In the thread trimmer of an embroidery machine a moving knife swings under a fixed one. Something must press it upward where they cut.

- Datum: needle hole, at the top of the needle plate. X right, Y to the rear, Z up.
- Seat: flat at Z -7.2, X -30 to -21, Y -8 to 14. M3 threads at (-25.5, -3.5) and (-25.5, 9.5). Right of X -21 the space is open.
- Moving knife: underside at Z -5.02. It swings in from the +X side and comes to rest over X -20.5 to -14.5, with a head that reaches X -6.5 at Y 0.
- Fixed edge: X -10, Y -8 to 2.
- Upward force near that edge: 10 to 20 N.
- The rotating hook reaches Z -7.5 at X 0. Stay clear of it.
- Oil and lint are present.
- Needed: 150 a year.

There are only about 2 mm between seat and knife, too little for a coil, so this is a leaf. I cut it from 0.3 mm spring steel by laser and bend it.

The root is 21 mm wide and takes both screws, so the leaf cannot turn. The tongue is 10.5 mm wide and lies under the fixed edge. It rises from the seat's edge to a flat crest that stands 0.3 mm above the knife's underside when free.

Over the 6 mm from seat edge to crest the stiffness is at most 3EI/L³ = 67 N/mm, so the preload is up to 20 N. Some give at the root lowers that. The stress is about 770 MPa, which spring steel stands.

The free end bends down by 1.5 mm, so that the returning knife rides up onto the crest and does not catch its edge.

The part in build123d (millimetres):

```python
"""Knife spring. It presses the moving knife up against the fixed one."""

from build123d import *

REAMER_ROOM = 0.55
KNIFE_Z = (-5.02, -4.02)
KNIFE_SPRING_Z, KNIFE_SPRING_T, LEAF_PRELOAD = -7.2, 0.3, 0.3
PITCH = {2: 0.4, 2.5: 0.45, 3: 0.5, 4: 0.7, 5: 0.8, 6: 1, 8: 1.25, 12: 1.75, 16: 1.5}  # coarse threads, but M16 fine
CLEARANCE = {3: 3.4, 4: 4.5, 5: 5.5, 6: 6.6, 8: 9}
SUNK_HEAD = {3: 6.72, 4: 8.96, 5: 11.2}  # ISO 10642


def about(middle, size):
    return (middle - size / 2, middle + size / 2)


def point(axis, level, u, v):
    return {"X": Vector(level, u, v), "Y": Vector(u, level, v), "Z": Vector(u, v, level)}[axis]


def facing(way, origin, turn=0):
    """A place whose own z points along way, such as "-Y"."""
    normal = point(way[1], int(way[0] + "1"), 0, 0)
    return Location(Plane(origin, x_dir=(0, 1, 0) if way[1] == "X" else (1, 0, 0), z_dir=normal)) * Rot(Z=turn)


KNIFE_SPRING_SCREWS = [(-25.5, -3.5), (-25.5, 9.5)]


def outline(*corners):
    """A polygon; a third number rounds that corner."""
    with BuildSketch(mode=Mode.PRIVATE) as sketch:
        turning = sum(a[0] * b[1] - b[0] * a[1] for a, b in zip(corners, corners[1:] + corners[:1]))
        Polygon(*[corner[:2] for corner in corners[:: 1 if turning > 0 else -1]], align=None)
        for u, v, *radius in corners:
            if radius and radius[0]:
                fillet(sketch.vertices().sort_by_distance((u, v, 0))[0], radius[0])
    return sketch.sketch


def rect(u, v, r=0):
    return outline((u[0], v[0], r), (u[1], v[0], r), (u[1], v[1], r), (u[0], v[1], r))


def pad(axis, span, *sketches, mode=Mode.ADD):
    plane = {"X": Plane.YZ, "Y": Plane.XZ, "Z": Plane.XY}[axis]
    faces = [Pos(point(axis, min(span), 0, 0)) * (plane * face) for sketch in sketches for face in sketch.faces()]
    extrude(faces, amount=abs(span[1] - span[0]), dir=point(axis, 1, 0, 0), mode=mode)


def pocket(axis, span, *sketches):
    pad(axis, span, *sketches, mode=Mode.SUBTRACT)


def strip(path, t, r):
    """A band of thickness t along the centre line path, with inside radius r; a third number gives that corner another."""
    ways = [(Vector(*b[:2]) - Vector(*a[:2])).normalized() for a, b in zip(path, path[1:])]
    sides = {1: [], -1: []}
    for (u, v, *own), before, after in zip(path, ways[:1] + ways, ways + ways[-1:]):
        mitre = Vector(-before.Y - after.Y, before.X + after.X) * (t / 2 / (1 + before.dot(after)))
        turn, inside = round(before.cross(after).Z, 6), own[0] if own else r
        for side, points in sides.items():
            points.append((u + side * mitre.X, v + side * mitre.Y, 0 if not turn else inside if turn * side > 0 else inside + t))
    return outline(*sides[1], *sides[-1][::-1])


def folded(axis, span, path, t, r):
    """Sheet of thickness t, bent with inside radius r along the centre line path."""
    pad(axis, span, strip(path, t, r))


def holes(kind, axis, d, span, centres, sink=0, blind=False):
    """Holes that enter at span[0]. A blind thread or reamed seat stands on a deeper pilot hole; sink is a countersink's diameter."""
    depth, way = abs(span[1] - span[0]), ("+" if span[1] > span[0] else "-") + axis
    pilot_d, pilot_l = (round(d - PITCH[d], 1), 2 * PITCH[d]) if kind == "tap" else (round(d - 0.2, 1), REAMER_ROOM)
    with Locations(*[facing(way, point(axis, span[0], *centre)) for centre in centres]):
        base = (Align.CENTER, Align.CENTER, Align.MIN)
        Cylinder(d / 2, depth, align=base, mode=Mode.SUBTRACT)
        if blind:
            Cylinder(pilot_d / 2, depth + pilot_l, align=base, mode=Mode.SUBTRACT)
        if sink:
            Cone(sink / 2, d / 2, (sink - d) / 2, align=base, mode=Mode.SUBTRACT)


def clear(axis, thread, span, centres, sunk=False):
    holes("drill", axis, CLEARANCE[thread], span, centres, sink=SUNK_HEAD[thread] if sunk else 0)


root, top = KNIFE_SPRING_Z + KNIFE_SPRING_T / 2, KNIFE_Z[0] + LEAF_PRELOAD - KNIFE_SPRING_T / 2
with BuildPart() as part:
    folded("Y", (-7.5, 13.5), [(-29.5, root), (-21, root), (-15, top), (-11.5, top), (-7.5, top - 1.5)], KNIFE_SPRING_T, 1.5)
    pocket("Z", (-9, -3), rect((-22, 0), (3, 20), 0.5))
    clear("Z", 3, about(root, KNIFE_SPRING_T), KNIFE_SPRING_SCREWS)

result = part.part
```
